We need the piston of a 15 L sausage stuffer. It works downward in a stainless cylinder of 218 mm bore, and comes right out at the top for filling, so it must find its way back in. At the bottom it stops 5 mm above a flat floor with a 3 mm corner radius.

It screws onto a rod with an M16 x 1.5 thread, 20 mm long, below a 29.4 mm shoulder that sits 30 mm above the meat face. A silicone lip seal, 11 mm high, stretches onto a 200 mm diameter.

An air valve hangs in it: a 25 mm head, 3 mm thick, with a soft washer 22 mm across and 2 mm thick, and a 7.8 mm stem with 13 mm between washer and cap nut. It must move 4 mm, and the washer has to cover the air holes when shut.

The worst pressure is 1.8 bar, or 6.6 kN. It is washed after each day's work. Yearly need: 2,000.

The load comes in over the whole face and leaves through the hub, so I make a 5 mm disc with six ribs between a deep rim and the hub. It is forged in 6061 aluminium, with 6 degrees of draft, and then turned and anodised. The shoulder presses on the hub with 6,600 / 478 mm² = 14 MPa.

The outside is 214 mm, 2 mm clear of the bore all round, so only the seal touches. A cone from 208 mm, 4 mm high, leads it into the cylinder. The rim is 20 mm high and holds the seal's groove, 11 mm wide and 7 deep. The M16 hole is 26 mm deep and stays closed towards the meat.

The valve sits 65 mm off centre in a boss between two ribs. A 32 mm pocket, 5 mm deep, takes its head and washer. Above it 9 mm of metal is left, which gives 13 - 9 = 4 mm of travel. Two 3 mm air holes open above the washer, which covers them when shut.

The part in FreeCAD (millimetres):

```python
"""Piston."""

from math import asin, cos, degrees, radians, sin, tan
import FreeCAD as App
import Part
from FreeCAD import Vector

BORE = 218
FORGE_DRAFT = 6
TIP_M = 16
PISTON_D = 214
PISTON_T = 5
RIM_H = 20
RIM_T = 11
LEAD_D, LEAD_H = 208, 4  # a cone finds the cylinder's mouth
HUB_D, HUB_H, HUB_DEPTH, RIBS, RIB_T = 38, 30, 26, 6, 5
CORNER_R = 6
GROOVE_D, GROOVE_Z, GROOVE_W = 200, 5, 11
VALVE_Y, BOSS_D, BOSS_H, POCKET_D, VENT_D, VENT_R = 65, 38, 14, 32, 3, 7.5
STEM_D = 8
VALVE_T = 3
SEAT_T = 2
POCKET_H = VALVE_T + SEAT_T

Z = Vector(0, 0, 1)


def polar(r, angle):
    return Vector(r * cos(radians(angle)), r * sin(radians(angle)), 0)


def arc(centre, r, start, end):
    """An arc from one angle to another, either way round."""
    points = [centre + polar(r, a) for a in (start, (start + end) / 2, end)]
    return Part.Arc(*points).toShape()


def pocket_outline(z, inset):
    """The outline between two ribs, the first along x, moved in by inset."""
    step = 360 / RIBS
    r = CORNER_R - inset
    rim_r = PISTON_D / 2 - RIM_T
    hub_r = HUB_D / 2
    # corner centres, as radius and angle from the rib
    side = RIB_T / 2 + CORNER_R
    outer_r, inner_r = rim_r - CORNER_R, hub_r + CORNER_R
    a = degrees(asin(side / outer_r))
    b = degrees(asin(side / inner_r))
    axis = Vector(0, 0, z)
    outer_1 = axis + polar(outer_r, a)
    outer_2 = axis + polar(outer_r, step - a)
    inner_1 = axis + polar(inner_r, b)
    inner_2 = axis + polar(inner_r, step - b)
    across_1 = polar(r, -90)
    across_2 = polar(r, step + 90)
    return Part.Wire([
        Part.LineSegment(inner_1 + across_1, outer_1 + across_1).toShape(),
        arc(outer_1, r, -90, a),
        arc(axis, rim_r - inset, a, step - a),
        arc(outer_2, r, step - a, step + 90),
        Part.LineSegment(outer_2 + across_2, inner_2 + across_2).toShape(),
        arc(inner_2, r, step + 90, step - b + 180),
        arc(axis, hub_r + inset, step - b, b),
        arc(inner_1, r, b + 180, 270),
    ])


def piston_forging():
    """A ribbed dish."""
    draft = tan(radians(FORGE_DRAFT))
    hub_r = HUB_D / 2 - 1
    hub_h = HUB_H - RIM_H
    body = Part.makeCylinder(PISTON_D / 2, RIM_H).fuse(
        Part.makeCone(hub_r, hub_r - draft * hub_h, hub_h, Vector(0, 0, RIM_H))
    )
    pocket = Part.makeLoft(
        [
            pocket_outline(PISTON_T, draft * (RIM_H - PISTON_T)),
            pocket_outline(RIM_H, 0),
        ],
        True,
        True,
    )
    pockets = [pocket.rotated(Vector(), Z, i * 360 / RIBS) for i in range(RIBS)]
    boss_h = BOSS_H - PISTON_T
    boss = Part.makeCone(
        BOSS_D / 2 + draft * boss_h,
        BOSS_D / 2,
        boss_h,
        Vector(0, VALVE_Y, PISTON_T),
    )
    dish = body.cut(pockets).fuse(boss).removeSplitter()
    floor_edges = [e for e in dish.Edges if abs(e.CenterOfMass.z - PISTON_T) < 0.1]
    return dish.makeFillet(3, floor_edges)


lead = Part.makeCylinder(BORE / 2, LEAD_H).cut(
    Part.makeCone(LEAD_D / 2, PISTON_D / 2, LEAD_H)
)
groove = Part.makeCylinder(BORE / 2, GROOVE_W, Vector(0, 0, GROOVE_Z)).cut(
    Part.makeCylinder(GROOVE_D / 2, GROOVE_W, Vector(0, 0, GROOVE_Z))
)
tip_hole = Part.makeCylinder(TIP_M / 2, HUB_DEPTH, Vector(0, 0, HUB_H - HUB_DEPTH))

# valve pocket, stem and vents, from the flat face
valve_pocket = Part.makeCylinder(POCKET_D / 2, POCKET_H, Vector(0, VALVE_Y, 0))
stem = Part.makeCylinder(STEM_D / 2, HUB_H, Vector(0, VALVE_Y, 0))
vents = [
    Part.makeCylinder(VENT_D / 2, HUB_H, Vector(x, VALVE_Y, 0))
    for x in (-VENT_R, VENT_R)
]

result = piston_forging()
for tool in [lead, groove, tip_hole, valve_pocket, stem] + vents:
    result = result.cut(tool)
result = result.removeSplitter()
Part.show(result)
```
